- Job: close the top of a quadcopter's camera pod and carry an action camera, held by a 16 mm strap.
- Datum: the roof's centre, x along the slope, y across.
- It spans two upright side plates, each 2 mm thick. Spacers 28 mm long (±0.05) set them apart, and screws pull them in.
- Each side plate has two round-ended mortises at x = ±14 mm, 3.2 mm long. Their height will be cut 0.05 mm over the sheet you choose.
- No play may remain, even if the roof is cut 0.05 mm narrow.
- The action camera presses with 8 N in a hard turn. A crash puts 100 N on the middle, and needs a factor of three on strength.
- 2,000 a year, used outdoors.

I treat the roof as a beam 28.2 mm long with the crash load in the middle: 705 N mm. A window of 18 × 10 mm leaves 12 mm of the 30 mm length to carry it. In 1.5 mm woven carbon that is 157 MPa against about 700, a factor of 4.5. Sheet of 1 mm would reach only 2.

The body is 28.2 mm wide, so the side plates press on it before they meet their spacers, and at the worst tolerances 0.1 mm of squeeze is left. Four tabs, 2 mm wide, sit at the ends, in line with the strips beside the window. They fit the mortises with 0.04 mm of end play.

Routing leaves round inside corners, so a 0.75 mm radius relief beside each tab lets the edge seat. Tab tips are chamfered 0.3 mm. Two 18 × 2 mm slots, 20 mm apart, take the strap.

CAD program (build123d, mm):

```python
"""Roof."""

from build123d import *

cross_length = 28
strap_w = 2
squeeze = 0.2
lead_in = 0.3  # on the corners of the tabs, and along the top of each tab's tip
side_t = 2
roof_t = 1.5
roof_length, roof_tab_w, roof_relief_r = 30, 2, 0.75
window_length, window_w, window_r = 18, 10, 1.5
roof_strap_pitch = 20
seat_w = cross_length + squeeze
inside_w = cross_length + squeeze / 2  # the side plates are drawn flat, midway between the spacers' ends and the roof's edges
pod_w = inside_w + 2 * side_t
roof_tab_pitch = roof_length - roof_tab_w
deck_tips = [(0, way * pod_w / 2) for way in (1, -1)]
roof_tips = [(along * roof_tab_pitch / 2, y) for along in (1, -1) for _, y in deck_tips]


def top_edges(part, points, z):
    """The edges of a plate's top face that pass through the given points."""
    return [part.edges().sort_by_distance((*point, z))[0] for point in points]


def quadrants(x, y):
    return [(sx * x, sy * y) for sx in (1, -1) for sy in (1, -1)]


with BuildPart() as roof:
    with BuildSketch() as plan:
        Rectangle(roof_length, seat_w)
        with GridLocations(roof_tab_pitch, 0, 2, 1):
            Rectangle(roof_tab_w, pod_w)
        chamfer([v for v in plan.vertices() if abs(v.Y) > seat_w / 2 + side_t / 2], lead_in)
        with Locations(quadrants(roof_length / 2 - roof_tab_w - roof_relief_r, seat_w / 2)):
            Circle(roof_relief_r, mode=Mode.SUBTRACT)
    extrude(amount=roof_t)
    chamfer(top_edges(roof, roof_tips, roof_t), lead_in)
    with BuildSketch():
        RectangleRounded(window_length, window_w, window_r)
        with GridLocations(0, roof_strap_pitch, 1, 2):
            SlotOverall(window_length, strap_w)
    extrude(amount=roof_t, mode=Mode.SUBTRACT)

result = roof.part
```
